You are designing the main shell of a folding propeller blade for a heavy drone; the rotor turns clockwise from above. We need 1,200 a year.

Measure from the blade's pivot, x to the tip. The shaft is at x = -42, and the tip may reach x = 583. The hub plates are 15 mm apart, with a 1.6 mm washer above the eye and a wave washer in a 1.6 mm gap below it. The blade must fold 90° both ways past a hub corner at x = -18, y = ±20.

A metal tang, 4 mm thick and 27 wide, lies in the eye's middle plane to x = 33, with a 14 mm bush; allow 0.1 mm for glue. A cover closes the underside: the lower half of the root to x = 44, then up to the camber line as far as x = 512.

At 2580 rpm a blade lifts 215 N and pulls outward with about 5 kN. Our moulder takes walls to 4.5 mm.

The root wants to be about 11 mm thick, well beyond what the moulder takes. So the blade is a shell in glass-filled nylon, hollow from x = 32 to 246, with a rebate below for the cover.

The eye is 11.8 mm thick, which fills the hub less its washers. Its radius of 17 mm lets the blade fold almost 93° before the shank meets the hub's corner. A pocket takes the tang, which has about 1,000 mm² of bond on each face. The 5 kN then loads the glue with 2.5 MPa and reaches the bush through metal.

The chord is widest, 95 mm, at x = 170 and narrows to 23 mm at the tip. The pitch falls from 19° to 11° as the speed rises outward.

The blade also rises by 27 mm toward the tip, so the outward pull bends it down while the lift bends it up. That takes much of the moment off the root.

The model, in build123d:

```python
"""Blade CW."""

import math
from functools import cache
from build123d import *

ROTOR_R, BLADE_PIVOT, ROOT_R, ROOT_T, BLADE_BORE = 625, 42, 17, 11.8, 14.2
BLADE_ROWS = [(20, 15, -15, 0, 10.5, 0), (48, 16, -18, 0, 11, 0), (110, 24, -60, 18, 10.5, 1), (170, 27, -68, 19, 9.5, 3),
              (260, 24, -60, 17.5, 8.5, 8), (380, 18, -50, 15, 7, 15), (490, 11, -40, 13, 5, 21),
              (555, 3, -34, 11.5, 3.8, 25), (ROTOR_R - BLADE_PIVOT, -8, -31, 11, 2.6, 27)]
SHANK_L, SHANK_END_T, TANG_T, TANG_BOND = 46, 3, 4, 0.1
REBATE_XS = (44, 512)
REBATE_NOSE = 2.5
REBATE_BACK = (0.68, 0.5)
HOLLOW_XS, HOLLOW_CHORD, BLADE_WALL, EYE_RIM = (32, 246), (0.06, 0.42), 3.9, 3.4
UP = (0, 0, 1)
ON_BASE = (Align.CENTER, Align.CENTER, Align.MIN)


def tan(angle):
    return math.tan(math.radians(angle))


def facing(at, way):
    """A place whose Z points along way."""
    return Location(Plane(at, z_dir=way))


def rod(at, along, d, length, mode=Mode.ADD, draft=0):
    """A cylinder, or a cone that narrows by its draft, on the piece being built."""
    with Locations(facing(at, along)):
        if draft:
            Cone(d / 2, d / 2 - length * tan(draft), length, align=ON_BASE, mode=mode)
        else:
            Cylinder(d / 2, length, align=ON_BASE, mode=mode)


def slab(xs, ys, zs, mode=Mode.ADD):
    """A box between two values on each axis, on the piece being built."""
    with Locations(tuple(min(v) for v in (xs, ys, zs))):
        Box(*(max(v) - min(v) for v in (xs, ys, zs)), align=Align.MIN, mode=mode)


def outline(points):
    """A face through (x, y) corners; a third number rounds that corner."""
    turning = sum(a[0] * b[1] - a[1] * b[0] for a, b in zip(points, [*points[1:], points[0]]))
    with BuildSketch() as face:
        Polygon(*[tuple(p[:2]) for p in points][:: 1 if turning > 0 else -1], align=None)
        for x, y, radius in (p for p in points if len(p) > 2):
            fillet(face.vertices().sort_by_distance((x, y, 0))[0], radius)
    return face.sketch


def both_sides(half):
    """An outline from its half with y >= 0."""
    return [*half, *[(p[0], -p[1], *p[2:]) for p in reversed(half) if p[1]]]


def faired(rows, x):
    """The values at x on smooth curves through rows that never overshoot them."""
    k = max(i for i in range(len(rows) - 1) if rows[i][0] <= x)
    step = rows[k + 1][0] - rows[k][0]
    t = (x - rows[k][0]) / step

    def slope(i, j):
        rates = [(b[j] - a[j]) / (b[0] - a[0]) for a, b in zip(rows[max(i - 1, 0):], rows[max(i - 1, 0) + 1:i + 2])]
        return 2 * rates[0] * rates[-1] / (rates[0] + rates[-1]) if rates[0] * rates[-1] > 0 else 0

    return [(1 - t) ** 2 * ((1 + 2 * t) * rows[k][j] + t * step * slope(k, j))
            + t * t * ((3 - 2 * t) * rows[k + 1][j] + (t - 1) * step * slope(k + 1, j)) for j in range(1, len(rows[0]))]


BLADE_STATIONS = [BLADE_ROWS[0][0] + (BLADE_ROWS[-1][0] - BLADE_ROWS[0][0]) * k / 40 for k in range(41)]
TRAILING_LAND = 1.2


def aerofoil(x):
    """Control points (y, mean z, half thickness) of the cambered section at x, from the leading edge back."""
    lead, trail, pitch, thick, rise = faired(BLADE_ROWS, x)
    chord = lead - trail
    poles = [(0, 0, 0), (0.002, 0, 0.57 * thick), (0.2, 0.05, 0.84 * thick), (0.5, 0.05, 0.08 * thick), (1, 0, TRAILING_LAND / 2)]
    return [(lead - s * chord, rise + (lead - s * chord) * tan(pitch) + camber * chord * min(pitch / 8, 1), half) for s, camber, half in poles]


def blade_root():
    """Eye and shank, drafted from the middle; the shank runs out into the blade."""
    with BuildPart() as root:
        for way in (1, -1):
            with BuildSketch() as eye:
                Circle(ROOT_R)
                Rectangle(SHANK_L, 2 * ROOT_R, align=(Align.MIN, Align.CENTER))
                split(bisect_by=Plane.YZ.offset(0.3 - ROOT_R))  # a flat for the gate
            extrude(eye.sketch, amount=ROOT_T / 2, dir=(0, 0, way), taper=1)
        side = outline(both_sides([(-ROOT_R - 1, ROOT_T), (-ROOT_R + 20, ROOT_T), (SHANK_L + 1, SHANK_END_T / 2)]))
        extrude(Plane.XZ * side, amount=2 * ROOT_R, both=True, mode=Mode.INTERSECT)
    return root.part


@cache
def blade_wing():
    sections = []
    for x in BLADE_STATIONS:
        back, face = ([(x, y, z + way * half) for y, z, half in aerofoil(x)] for way in (1, -1))
        sections.append(Wire([Edge.make_bezier(*back), Edge.make_line(back[-1], face[-1]), Edge.make_bezier(*face[::-1])]))
    return Solid.make_loft(sections)


def along_camber(x, front, back, top, bottom, flare=0):
    """A section at x that follows the camber line, between two shares of the chord and two heights above that line."""
    line, shares = Edge.make_bezier(*[(x, y, z) for y, z, _ in aerofoil(x)]), [k / 4 for k in range(5)]
    upper, lower = ([line @ (front + (back - front) * s) + Vector(0, wider * (1 - 2 * s), rise) for s in shares] for wider, rise in ((0, top), (flare, bottom)))
    return Wire([Edge.make_spline(upper, parameters=shares), Edge.make_line(upper[-1], lower[-1]),
                 Edge.make_spline(lower[::-1], parameters=shares), Edge.make_line(lower[0], upper[0])])


def spanwise(ends, count):
    """Places along the blade, closer where it twists out of the shank: how far along, x, chord and thickness."""
    for k in range(count + 1):
        far = k / count * (0.3 + 0.7 * k / count)
        x = ends[0] + (ends[1] - ends[0]) * far
        lead, trail, _, thick, _ = faired(BLADE_ROWS, x)
        yield far, x, lead - trail, thick


@cache
def blade_rebate(gap=0):
    """The room of the cover: the lower half of the root, and a drafted rebate up to the camber line."""
    start, end = (x - gap for x in REBATE_XS)
    with BuildPart() as rebate:
        slab((-ROOT_R - 1, start), (-ROOT_R - 1, ROOT_R + 1), (-ROOT_T, 0))
        add(Solid.make_loft([along_camber(x, (REBATE_NOSE + gap) / chord, REBATE_BACK[0] + (REBATE_BACK[1] - REBATE_BACK[0]) * far - gap / chord, -gap, -8, 0.5)
                             for far, x, chord, _ in spanwise((start, end), 40)]))
    return rebate.part


def tang_flat(gap=0):
    """The tang's outline, or that of its pocket."""
    r = ROOT_R - EYE_RIM - TANG_BOND + gap
    with BuildSketch() as flat:
        Circle(r)
        Rectangle(HOLLOW_XS[0] + 1 - TANG_BOND + gap, 2 * r, align=(Align.MIN, Align.CENTER))
    return flat.sketch


@cache
def blade_hollow():
    with BuildPart() as hollow:
        extrude(tang_flat(TANG_BOND), amount=TANG_T / 2 + TANG_BOND, both=True)
        rod((0, 0, -ROOT_T), UP, BLADE_BORE, 2 * ROOT_T, Mode.SUBTRACT)
        add(Solid.make_loft([along_camber(x, REBATE_NOSE / chord + HOLLOW_CHORD[0], HOLLOW_CHORD[1], thick / 2 - BLADE_WALL, BLADE_WALL - thick / 2)
                             for _, x, chord, thick in spanwise(HOLLOW_XS, 40)]))
    return hollow.part


@cache
def whole_blade():
    with BuildPart() as whole:
        add(blade_wing())
        add(blade_root())
        rod((0, 0, -ROOT_T), UP, BLADE_BORE, 2 * ROOT_T, Mode.SUBTRACT)
    return whole.part


@cache
def make_blade_ccw():
    with BuildPart() as blade:
        add(whole_blade())
        add(blade_rebate(), mode=Mode.SUBTRACT)
        add(blade_hollow(), mode=Mode.SUBTRACT)
    return blade.part


@cache
def make_blade_cw():
    return mirror(make_blade_ccw(), Plane.XZ)


result = make_blade_cw()
```
